Closes either end of a paint roller's sleeve and holds a bearing bush in its centre. Depths run inward from the tube's end face.

- Tube: PP, 51 mm bore, 54 mm outside. Bore and cap together scatter by 0.43 mm on the diameter, either way.
- Paint pile round the tube: 7 mm high. The cap must not reach the wall when the pile is pressed down by 5 mm.
- Either bush enters from inside, with a 12.5 mm nose. Journal from 16 to 34.2 mm, then an 11 mm groove, then a 15.5 mm collar.
- Bush A: journal 12.9 mm, narrowing to 12.5; collar at 36.8 mm. The cap turns freely on it.
- Bush B: journal 13.3 mm, narrowing to 12.9; collar at 36.5 mm. It turns with the cap.
- At A an 8 mm rod, its tip chamfered by 1.5 mm, is pushed in from outside by hand, into an 11 mm mouth at 15.5 mm depth.
- Loads: 61 N radial at the bush, 60 N along the axis.
- Wet paint and rinsing; 600,000 a year, two per roller.

One moulding serves both ends, so one tool makes all 600,000. PP can spring, which both of the cap's joints need.

**In the tube.** The skirt is 0.1 mm over the bore, which the scatter can swallow. Two barb rings are 0.8 mm over it and keep about 0.4 mm at the loose end. They slope inward, so they enter easily and resist the pull. Four thin gussets brace the hub but stop 3 mm short of the skirt, which stays free to give.

**On the bush.** The hub's bore narrows to 12.8 mm, 0.3 mm over journal A and 0.1 mm under journal B. Its end is slit into four fingers, 12 mm long, with a 2 mm lip that snaps into the groove.

**Outside.** The 57 mm flange stands 1.5 mm over the tube and leaves the pile 5.5 mm to give. A 19 mm recess narrows in a cone and leads the rod to the mouth. Two slides form the barbed skirt.

CAD program (OpenSCAD, mm):

```openscad
// End cap. z runs inward from its outer face, which lies 1.5 mm outside the tube's end face.

$fn = 180;
eps = 0.01;

DRAFT = 1;
RIB_DRAFT = 0.5;
ROOT_R = 0.5;
CORE_D = 54;  // nearly as large as the caps, whose rims stay under the pressed pile
CORE_WALL = 1.5;
FLANGE_D = 57;
CAP_WALL = 1.5;
RING_D = 25;
RING_DEPTH = 0.5;
RECESS_D = 19;
RECESS_L = 10;  // the recess ends in a cone that leads the rod in
CONE_TO = 16;
SKIRT_L = 18;  // the skirt is a light press fit in the core
SKIRT_T = 1.3;
PRESS = 0.1;
BARBS = [6, 11];  // two barb rings, so much larger than the core's bore
BARB_L = 3;
BARB_BITE = 0.8;
HUB_L = 38;
LIP_L = 2;
LIP_LAND = 0.6;
FINGERS = 4;  // the hub ends in snap fingers
FINGER_L = 12;
SLIT = 1.5;
LEAN = 0.2;  // draft over the height of a wall
WEBS = 4;  // gussets on the hub; they leave the skirt free to give
WEB_T = 0.9;
WEB_L = 22;
JOURNAL_D = 12.5;
BUSH_D = 11;
PLAY = 0.3;
CORE_BORE = CORE_D - 2 * CORE_WALL;
LIP_Z = HUB_L - LIP_L;
HUB_D = JOURNAL_D + PLAY;

recess_r = RECESS_D / 2;
hub_r = HUB_D / 2;
lip_r = (BUSH_D + PLAY) / 2;
skirt_r = (CORE_BORE + PRESS) / 2;
inner_r = skirt_r - SKIRT_T;
floor_z = CAP_WALL + RING_DEPTH;

// (r, z) through the cap: bearing, cone and recess
hub_bore = [
    [hub_r, LIP_Z], [hub_r + LEAN, CONE_TO],
    [recess_r, RECESS_L], [recess_r + LEAN, RING_DEPTH],
];

function unit(v) = v / norm(v);

// arc of radius r that rounds the corner b between a and c
function rounded(a, b, c, r, steps = 12) =
    let (
        u = unit(a - b),
        v = unit(c - b),
        m = unit(u + v),
        n = unit(v - u),
        half = acos(u * v) / 2,
        centre = b + m * r / sin(half)
    )
    [for (i = [0 : steps])
        let (t = (90 - half) * (2 * i / steps - 1))
        centre + r * (n * sin(t) - m * cos(t))];

// rectangular prism whose sides lean inward by taper degrees
module tapered(size, h, taper) {
    d = 2 * h * tan(taper);
    linear_extrude(height = h, scale = [(size.x - d) / size.x, (size.y - d) / size.y])
        square(size, center = true);
}

module webs() {
    intersection() {
        for (i = [0 : WEBS - 1])
            rotate(45 + i * 360 / WEBS)
                translate([skirt_r / 2, 0, CAP_WALL])
                    tapered([skirt_r - HUB_D / 2, WEB_T + LEAN], WEB_L, RIB_DRAFT);
        // the webs' outline
        rotate_extrude()
            polygon([
                [recess_r + 1, CAP_WALL], [inner_r - 3, CAP_WALL], [hub_r + 1, WEB_L],
                [hub_r + 1, CONE_TO], [recess_r + 1, RECESS_L],
            ]);
    }
}

module body() {
    face_in = [RING_D / 2 + LEAN, 0];
    flange_top = [FLANGE_D / 2, CAP_WALL - LEAN];
    skirt_end = [inner_r, SKIRT_L];
    skirt_root = [inner_r - LEAN, floor_z];
    hub_root = [recess_r + CAP_WALL + LEAN, floor_z];
    hub_shoulder = [recess_r + CAP_WALL, RECESS_L + ROOT_R];

    rotate_extrude()
        polygon([
            // face and flange
            [RING_D / 2, RING_DEPTH], face_in,
            each rounded(face_in, [FLANGE_D / 2, 0], flange_top, ROOT_R),
            flange_top, [skirt_r, CAP_WALL],
            for (z = BARBS) each [
                [skirt_r, z], [(CORE_BORE + BARB_BITE) / 2, z + LEAN], [skirt_r, z + BARB_L],
            ],
            // skirt with its lead-in
            [skirt_r, SKIRT_L - BARB_L], [skirt_r - SKIRT_T / 3, SKIRT_L], skirt_end,
            each rounded(skirt_end, skirt_root, hub_root, ROOT_R),
            // hub
            each rounded(skirt_root, hub_root, hub_shoulder, ROOT_R),
            hub_shoulder,
            [hub_r + CAP_WALL + LEAN, CONE_TO + ROOT_R], [hub_r + CAP_WALL - LEAN, HUB_L],
            // lip with its lead-in
            [hub_r, HUB_L], [lip_r, LIP_Z + LIP_LAND], [lip_r, LIP_Z],
            each hub_bore,
        ]);
}

module slits() {
    for (i = [0 : FINGERS - 1])
        rotate(i * 360 / FINGERS)
            translate([hub_r, 0, HUB_L - FINGER_L])
                tapered([4 * CAP_WALL, SLIT], FINGER_L + eps, -DRAFT);
}

module end_cap() {
    difference() {
        union() {
            body();
            webs();
        }
        slits();
    }
}

end_cap();
```
